In a servo's gear train, this wheel takes the motor's drive and passes it to a steel pinion on the same axis, higher up. Heights are from the wheel's underside.

- Driven by an 8-tooth pinion, module 0.3, 20 degrees, profile shift +0.45, at 5.55 mm; its teeth lie from -0.2 to 1.6 mm.
- The steel pinion has 10 teeth, module 0.3, 25 degrees, shift +0.2. Its teeth are turned down to 3.1 mm across from 0 to 4.6 mm, where a shoulder must rest. It spins on a fixed pin.
- Room: 4.8 mm from the axis to the nearest wall. From 1.8 mm up, another wheel comes within 3.56 mm of the axis. A third passes overhead at 5.15 mm.
- 0.055 N m at stall, 5,600 rpm, greased. Moulded seats shift the centres by hundredths of a millimetre.
- Needed: 20,000 a year.

A light, fast gear: the teeth see 0.055 N m / 4.35 mm, about 13 N. Over a 1.2 mm face that is some 140 MPa at the root with a tooth factor near 3.8, which brass carries. It is turned, broached and hobbed.

The 29 teeth have a shift of -0.45 to match the pinion, which brings them to 9.0 mm across and 0.3 mm from the wall. They are thinned by 0.05 mm so that the mesh doesn't bind when the seats are off.

A hub 5.6 mm across rises to 4.6 mm and carries the pinion's shoulder. It passes 0.76 mm from the neighbouring wheel and 0.55 mm below the one overhead. A 0.7 mm radius blends it into the thin disc. The hole has the pinion's own tooth form, 0.04 mm tighter across the tips, so torque passes by shape over about 4 mm of length. A countersink at the top leads the stub in.

The part in build123d (millimetres):

```python
"""First wheel."""

import math
from build123d import *

MESH_1 = (0.3, 8, 29, 0.45, 20)
MESH_2 = (0.3, 10, 36, 0.2, 25)
MESH_3 = (0.4, 9, 30, 0.2, 25)
MESH_4 = (0.4, 10, 40, 0.4, 20)
BACKLASH = {MESH_1: 0.05, MESH_2: 0.06, MESH_3: 0.06, MESH_4: 0.03}


def tip_d(gear):
    module, teeth, shift, _ = gear
    return module * (teeth + 2 + 2 * shift)


def pinion_of(mesh):
    return mesh[0], mesh[1], mesh[3], mesh[4]


def wheel_of(mesh):
    return mesh[0], mesh[2], -mesh[3], mesh[4]


def polar(r, angle, centre=(0, 0)):
    return centre[0] + r * math.cos(math.radians(angle)), centre[1] + r * math.sin(math.radians(angle))


STUB_1_D = 3.1
STUB_PRESS = 0.04
STUB_MOUTH = 0.1
WHEEL_1_T = 1.2
HUB_D = 5.6
HUB_H = 4.6
HUB_R = 0.7


def turned(points):
    """A half section in the XZ plane, from (radius, height) points."""
    with BuildSketch(Plane.XZ) as section:
        Polygon(*points, align=None)
    return section.sketch


def teeth_outline(gear, thinned=0.0, tip=None):
    """An involute spur gear with a tooth on +x; tip cuts the teeth down to that diameter."""
    module, teeth, shift, pressure_angle = gear
    pitch_r, alpha = module * teeth / 2, math.radians(pressure_angle)
    base_r, root_r = pitch_r * math.cos(alpha), pitch_r - module * (1.25 - shift)
    tip_r = (tip or tip_d(gear)) / 2
    thickness = module * (math.pi / 2 + 2 * shift * math.tan(alpha)) - thinned

    def half_angle(r):
        roll = math.acos(min(base_r / r, 1))
        return math.degrees(thickness / (2 * pitch_r) + math.tan(alpha) - alpha - math.tan(roll) + roll)

    foot_r = max(base_r, root_r)
    flank = (foot_r, foot_r + 0.4 * (tip_r - foot_r), tip_r)
    step = 360 / teeth
    with BuildSketch() as outline:
        with BuildLine():
            for k in range(teeth):
                a = k * step
                ThreePointArc(*[polar(r, a - half_angle(r)) for r in flank])
                ThreePointArc(*[polar(tip_r, a + side * half_angle(tip_r)) for side in (-1, 0, 1)])
                ThreePointArc(*[polar(r, a + half_angle(r)) for r in flank[::-1]])
                if foot_r > root_r:
                    for side in (-1, 1):
                        Line(*[polar(r, a + side * half_angle(foot_r)) for r in (root_r, foot_r)])
                ThreePointArc(polar(root_r, a + half_angle(root_r)), polar(root_r, a + step / 2), polar(root_r, a + step - half_angle(root_r)))
        make_face()
    return outline.sketch


def countersink(d, z, way):
    """The half section of a 90 degree countersink that is d across at height z."""
    return turned([(0, z), (d / 2, z), (0, z + way * d / 2)])


def keyed_hole(mesh, stub_d):
    """The hole that takes the stub of this mesh's pinion."""
    return teeth_outline(pinion_of(mesh), tip=stub_d - STUB_PRESS)


with BuildPart() as wheel:
    extrude(teeth_outline(wheel_of(MESH_1), BACKLASH[MESH_1]), amount=WHEEL_1_T)
    with BuildSketch():
        Circle(HUB_D / 2)
    extrude(amount=HUB_H)
    rims = wheel.edges().filter_by(GeomType.CIRCLE).filter_by(lambda e: abs(e.radius - HUB_D / 2) < 1e-6).sort_by(Axis.Z)
    fillet(rims[0], HUB_R)
    chamfer(wheel.edges().group_by(Axis.Z)[-1], 0.2)
    extrude(keyed_hole(MESH_2, STUB_1_D), amount=HUB_H, mode=Mode.SUBTRACT)
    revolve(countersink(STUB_1_D + STUB_MOUTH, HUB_H, -1), mode=Mode.SUBTRACT)

result = wheel.part
```
